Between a pump's oily crosshead and its wet ceramic plunger runs a short rod, on which the oil seal rubs. Zero is the crosshead's front face.

Requirements:
- Crosshead: bronze, with a 12 mm hole 11 mm deep. The joint is permanent.
- Oil seal for a 20 mm rod. It covers 35 to 42 mm when the rod is fully back and 5 to 12 mm when it is fully forward.
- In front: a slinger disc, 30 mm across, 1 mm thick, with a 12.2 mm hole; then the plunger's holder, with a 12 mm register bore 8 mm deep and an M6 thread. A 20 mm long M6 stud draws both on, and they must be removable.
- With the rod fully forward, a block with a 25 mm bore stands at 47 mm. The slinger must stay behind it.
- Push 6.55 kN at 1,500 strokes a minute.
- Oil behind the seal, fresh water in front.
- 4,500 a year.

The seal needs a smooth surface that water can't rust, so the rod is 316 stainless, turned and then ground.

Its 20 mm stem is 44 mm long. The seal reaches 42 mm along it, and a 1.5 mm lead-in at the tip lets the lip slide on at assembly. With the slinger that makes 45 mm, which stops 2 mm short of the block.

A tenon at each end does the centring, and the shoulders carry the push. The front shoulder is the smaller, at about 43 MPa. The rear tenon is 10 mm long and 0.03 mm oversize, for a press fit in the crosshead. The front one is 0.02 mm undersize, so the holder slides on true and comes off again. It is 8 mm long, passes through the slinger and stops 1 mm before the bottom of the holder's register. An M6 thread in its end takes the stud. Stem and tenons share one axis, which keeps the plunger in line with its seals.

The part in CadQuery (millimetres):

```python
"""Plunger rod. z = 0 bears on the crosshead; the front tenon centres the plunger holder."""

from math import radians, tan
import cadquery as cq

EDGE, LEAD = 0.5, 1  # chamfers: an edge break and a lead-in
SEAL_LEAD = 1.5  # length of the lead-in that a seal passes
PILOT, PRESS = 0.02, 0.03  # play of a register, and the interference of a press fit
PITCH = {6: 1, 8: 1.25, 10: 1.5}
TAP_DEPTH = {6: 14, 8: 15, 10: 21}
STEM_D, STEM_L, TENON_D, TENON_L, PILOT_L = 20, 44, 12, 10, 8  # the plunger rod, with a tenon at each end
STUD_L = 20


def section(*points):
    """A half section to revolve about Z, from (diameter, z) corners."""
    return cq.Workplane("XZ").polyline([(d / 2, z) for d, z in points]).close()


def drilled(d, depth, point=140):
    """A blind hole down from z = 0, with the drill's point."""
    profile = section((0, 0), (d, 0), (d, -depth), (0, -depth - d / 2 / tan(radians(point / 2))))
    return profile.revolve(360, (0, 0, 0), (0, 1, 0))


def tapped(d, depth=None, pitch=None, point=140):
    """A blind thread down from z = 0; the tap drill goes two pitches deeper."""
    depth, pitch = depth or TAP_DEPTH[d], pitch or PITCH[d]
    thread = cq.Workplane("XY").circle(d / 2).extrude(-depth)
    return thread.union(drilled(tap_drill(d, pitch), depth + 2 * pitch, point))


def tap_drill(d, pitch):
    return round(d - pitch + 0.01, 1) if d - pitch < 13 else round(2 * (d - pitch) - 0.1) / 2


tenon, pilot, tip = TENON_D + PRESS, TENON_D - PILOT, STEM_L + PILOT_L
result = (
    section((0, -TENON_L), (tenon - 2 * EDGE, -TENON_L), (tenon, LEAD - TENON_L), (tenon, 0), (STEM_D, 0), (STEM_D, STEM_L - SEAL_LEAD),
            (STEM_D - SEAL_LEAD, STEM_L), (pilot, STEM_L), (pilot, tip - LEAD), (pilot - 2 * EDGE, tip), (0, tip))
    .revolve(360, (0, 0, 0), (0, 1, 0))
    .cut(tapped(6, STUD_L / 2 + 1).translate((0, 0, tip)))
)
```
